In a robot's wrist this wheel turns the cross shaft that drives the tool. Its datum is the point where the pinion's axis crosses the shaft's at 90°; distances run along the shaft, away from the wrist's middle.

- The pinion has 12 teeth of module 1.5 with +0.4 profile shift. The ratio must be 4.5 to 1.
- The shaft is 10 mm across, with a 3 mm key standing 1.2 mm proud, which comes from the wrist's middle and ends at 15.5 mm.
- A shim touches the wheel at 0 and another at 18.5 mm. The second is 16 mm across and leads to a bearing; moving shim from side to side sets the mesh.
- A lip seal with a 25 mm bore runs from 0.5 to 4.5 mm.
- The chamber is 83 mm across. Its floor is at 4.5 mm and its lid at 19 mm.
- Torque is 6 Nm, 14 Nm at peak, in grease.

Yearly need: 1,200.

A ratio of 4.5 on 12 teeth gives 54 teeth. With a shift of −0.4 to match the pinion, the wheel is 81.4 mm across and clears the chamber by 0.8 mm all round.

The wheel's own hub is the seal track, which saves a separate sleeve: 25 mm across and 6 mm long, ground after hardening. Behind it a dish is turned into the front, leaving a 7 mm web inside the ring of 8 mm wide teeth. The back stays 2 mm clear of the lid.

A sharp front edge on the hub can cut the seal's lip when the wheel is pushed in. So this edge has a chamfer 1.5 mm long at 30° to the axis, with its corners rounded to 0.5 mm. That narrows the hub's end to 22.7 mm and leaves the track whole from 1.6 mm on, under the lip at about 2.5 mm.

A collar on the back reaches the outer shim. It is 16 mm across like the shim, which leaves 1.4 mm over the corners of the keyway.

The blank is turned from 16MnCr5 and its teeth are milled. At 1,200 a year this needs no special bevel cutting machine. Case hardening and superfinishing follow, and the shims then set the mesh to just run free.

The model, in CadQuery:

```python
"""Turn bevel wheel."""

import math
import cadquery as cq


def polar(radius, angle):
    return (radius * math.cos(math.radians(angle)), radius * math.sin(math.radians(angle)))


def apart(module, teeth_a, teeth_b):
    """The centre distance of two spur gears."""
    return module * (teeth_a + teeth_b) / 2


SHIM = 0.5
TURN_SEAL_BORE = 25
KEY_WIDTH, KEY_PROUD = 3, 1.2  # proud: how far it stands out of the shaft
SMALL_PINION_TEETH = 18
WRIST_MODULE, WRIST_WHEEL_TEETH = 0.8, 42
WHEEL_COLLAR = 16  # the diameter of the collar on the back; the keyway runs through it
WHEEL_BORE, BORE_EDGE = 10, 0.3
BEVEL_MODULE, BEVEL_TEETH, BEVEL_SHIFT = 1.5, 54, -0.4
BEVEL_MATE, BEVEL_FACE = 12, 8  # mate: the teeth of the other gear
BEVEL_THIN = 0.02  # shims set every bevel mesh to just run free at its tightest spot, when new and after wear
PINION_Y = apart(WRIST_MODULE, WRIST_WHEEL_TEETH, SMALL_PINION_TEETH)
SIDE_COVER_START = 43
BODY_HALF = 23.5
SEAL_TRACK, BEVEL_WEB, BEVEL_BACK = 6, 10, 17  # from the apex; the lip seal's track is plunge-ground after hardening
SEAL_LEAD, LEAD_ROUND = 1.5, 0.5  # the length of the hub's front chamfer, which opens the seal's lip, and the radius on its corners

# Pitch angle and cone distance of the bevel gear, whose apex is the origin and whose back lies toward +z
CONE_ANGLE = math.atan2(BEVEL_TEETH, BEVEL_MATE)
CONE = BEVEL_MODULE * BEVEL_TEETH / (2 * math.sin(CONE_ANGLE))


def flank_points(teeth):
    """(radius, half the tooth's angle in degrees) from root to tip, on an involute of 20 degrees."""
    pitch, angle = BEVEL_MODULE * teeth / 2, math.radians(20)
    base, tip = pitch * math.cos(angle), pitch + BEVEL_MODULE * (1 + BEVEL_SHIFT)
    root = tip - 2.25 * BEVEL_MODULE
    thick = BEVEL_MODULE * (math.pi / 2 + 2 * BEVEL_SHIFT * math.tan(angle)) - BEVEL_THIN
    points = []
    for r in (root, root + 0.4 * (tip - root), tip):
        a = math.acos(base / r)
        points.append((r, math.degrees(thick / (2 * pitch) + math.tan(angle) - angle - math.tan(a) + a)))
    return points


def bevel_rim():
    """The toothed rim as points (radius, z): toe, heel, under the heel."""
    heel, root = [
        (CONE * math.sin(CONE_ANGLE) + h * math.cos(CONE_ANGLE), CONE * math.cos(CONE_ANGLE) - h * math.sin(CONE_ANGLE))
        for h in (BEVEL_MODULE * (BEVEL_SHIFT + k) for k in (1, -1.4))
    ]
    toe = tuple(v * (1 - BEVEL_FACE / CONE) for v in heel)
    return toe, heel, root


def bevel_flank():
    """One side of the gap that lies along +x, at the heel: points from root to tip."""
    axis = cq.Vector(math.sin(CONE_ANGLE), 0, math.cos(CONE_ANGLE))
    points = []
    for r, half in flank_points(BEVEL_TEETH / math.cos(CONE_ANGLE)):
        x, y = polar(r * math.cos(CONE_ANGLE), 180 / BEVEL_TEETH - half / math.cos(CONE_ANGLE))
        p = cq.Vector(x, y, CONE / math.cos(CONE_ANGLE) - r * math.sin(CONE_ANGLE))
        points.append(p * (CONE / p.dot(axis)))
    return points


def bevel_gaps():
    left = bevel_flank()
    left.append(left[-1] + (left[-1] - left[-2]) * 0.5)
    right = [cq.Vector(p.x, -p.y, p.z) for p in left]
    sections = []
    for f in (0.85 - BEVEL_FACE / CONE, 1.005):
        a, b = [p * f for p in left], [p * f for p in right]
        sections.append(
            cq.Wire.assembleEdges(
                [
                    cq.Edge.makeLine(b[0], a[0]),
                    cq.Edge.makeThreePointArc(a[0], a[1], a[2]),
                    cq.Edge.makeLine(a[2], a[3]),
                    cq.Edge.makeLine(a[3], b[3]),
                    cq.Edge.makeLine(b[3], b[2]),
                    cq.Edge.makeThreePointArc(b[2], b[1], b[0]),
                ]
            )
        )
    gap = cq.Solid.makeLoft(sections, True)
    return cq.Workplane("XY").newObject(
        [gap.rotate(cq.Vector(0, 0, 0), cq.Vector(0, 0, 1), 360 * k / BEVEL_TEETH) for k in range(BEVEL_TEETH)]
    )


face = BODY_HALF + SHIM - PINION_Y
end = SIDE_COVER_START - SHIM - PINION_Y
hub_r, bore_r = TURN_SEAL_BORE / 2, WHEEL_BORE / 2
keyway_reach = bore_r + KEY_PROUD + 0.2
toe, heel, root = bevel_rim()

blank = (
    cq.Workplane("XZ")
    .polyline(
        [
            (hub_r - SEAL_LEAD * math.tan(math.radians(30)), face),
            (hub_r, face + SEAL_LEAD),
            (hub_r, SEAL_TRACK),
            (hub_r + 0.6, SEAL_TRACK),
            (hub_r + 0.6, BEVEL_WEB),
            (toe[0], BEVEL_WEB),
            toe,
            heel,
            root,
            (root[0], BEVEL_BACK),
            (WHEEL_COLLAR / 2, BEVEL_BACK),
            (WHEEL_COLLAR / 2, end),
            (bore_r + BORE_EDGE, end),
            (bore_r, end - BORE_EDGE),
            (bore_r, face + BORE_EDGE),
            (bore_r + BORE_EDGE, face),
        ]
    )
    .close()
    .revolve(360, (0, 0, 0), (0, 1, 0))
    .edges("%CIRCLE")
    .filter(lambda e: e.Center().z < face + SEAL_LEAD + 0.01 and e.radius() > WHEEL_COLLAR / 2)
    .fillet(LEAD_ROUND)
)

keyway = cq.Workplane("XY", origin=(0, 0, face)).box(
    keyway_reach, KEY_WIDTH, end - face, centered=(False, True, False)
)

result = blank.cut(bevel_gaps(), clean=False).cut(keyway)
```
